We need the outlet connection for a turbomolecular pump, 1,500 a year. It leads the gas from the aluminium base to the customer's backing hose, at up to 10 mbar inside and air outside, and has to survive many hose changes.

Take the flat seat on the base as zero. The base offers an M22 × 1.5 hole, tapped 17 mm deep, in a recess 25.6 mm across and 1.15 mm deep that holds a 22 × 1.5 O-ring. Air presses the part inward with about 50 N (0.1 N/mm² × 515 mm²).

The outer end is a DN 25 ISO-KF flange: rim 40 mm, back at 15°, centring ring 26 mm across. Some customers screw in a G 1/4 fitting instead, so provide for both. A ledge of the base, 22 mm above the outlet's axis, projects up to 15 mm beyond the seat, and the clamp must close in front of it. The flange may stand up to 55 mm out.

The stub joins an M22 port to a KF flange and is clamped again and again, so I turn it from stainless 304L, which resists dents in the sealing face better than aluminium.

- The 29 mm collar covers the 25.6 mm O-ring recess and lands on metal all round. That fixes the squeeze at (1.5 − 1.15) / 1.5 = 23%.
- The thread's tail is 14 mm long, so the collar seats before the tail reaches the end of the 17 mm tapping.
- The flange face stands at 32 mm and its 3 mm rim starts at 29. This leaves at least 14 mm between rim and ledge for the clamp.
- A groove of 26.2 mm, 2.5 deep, takes the centring ring. The G 1/4 thread starts in the boss left inside it.
- A 10 mm hexagon socket inside drives the stub, so the outside stays round for the clamp. Its corners measure 11.55 mm, and the key reaches them through the 11.8 mm thread core. The hexagon is also the narrowest gas passage, 87 mm².

CAD program (OpenSCAD, mm):

```openscad
// Outlet stub.

$fn = 96;
eps = 0.01;

G14 = 13.16;
G14_CORE = 11.8;
KF_D = 40;
KF_RIM = 3;
KF_TAPER = 15;
KF_GROOVE_D = 26.2;
KF_GROOVE_DEPTH = 2.5;
KF_BOSS_D = 20.5;
KF_CHAMFER = 0.3;
STUB_L = 32;
STUB_D = 26;
STUB_COLLAR_D = 29;
STUB_COLLAR_L = 3;
KF_ROOT = STUB_L - KF_RIM - (KF_D - STUB_D) / 2 * tan(KF_TAPER);
STUB_THREAD = 22;
THREAD_DEPTH = 1.1;  // lead-in chamfer and undercut
UNDERCUT_L = 3.15;
STUB_TAIL = 14;
STUB_BORE = 16;
STUB_STEP = 19;
STUB_KEY = 10;  // hexagon socket that screws it in
KEY_Z = 6;
KEY_L = 8;

module ring(outside, bore, height) {
    difference() {
        cylinder(d = outside, h = height);
        translate([0, 0, -eps])
            cylinder(d = bore, h = height + 2 * eps);
    }
}

// Half the section of the stub: [r, z]
module section() {
    polygon([
        [STUB_BORE / 2, -STUB_TAIL],
        [STUB_THREAD / 2 - THREAD_DEPTH, -STUB_TAIL],
        [STUB_THREAD / 2, -STUB_TAIL + THREAD_DEPTH],
        [STUB_THREAD / 2, -UNDERCUT_L],
        [STUB_THREAD / 2 - THREAD_DEPTH, -UNDERCUT_L],
        [STUB_THREAD / 2 - THREAD_DEPTH, 0],
        [STUB_COLLAR_D / 2, 0],
        [STUB_COLLAR_D / 2, STUB_COLLAR_L],
        [STUB_D / 2, STUB_COLLAR_L],
        [STUB_D / 2, KF_ROOT],
        [KF_D / 2, STUB_L - KF_RIM],
        [KF_D / 2, STUB_L - KF_CHAMFER],
        [KF_D / 2 - KF_CHAMFER, STUB_L],
        [G14 / 2, STUB_L],
        [G14 / 2, STUB_STEP],
        [G14_CORE / 2, STUB_STEP],
        [G14_CORE / 2, KEY_Z + KEY_L],
        [STUB_KEY / 2 - 1, KEY_Z + KEY_L],
        [STUB_KEY / 2 - 1, KEY_Z],
        [STUB_BORE / 2, KEY_Z]
    ]);
}

difference() {
    rotate_extrude() section();

    // hexagon socket, STUB_KEY across flats
    translate([0, 0, KEY_Z - eps])
        cylinder(r = STUB_KEY / 2 / cos(30), h = KEY_L + 2 * eps, $fn = 6);

    translate([0, 0, STUB_L - KF_GROOVE_DEPTH])
        ring(KF_GROOVE_D, KF_BOSS_D, KF_GROOVE_DEPTH + eps);
}
```
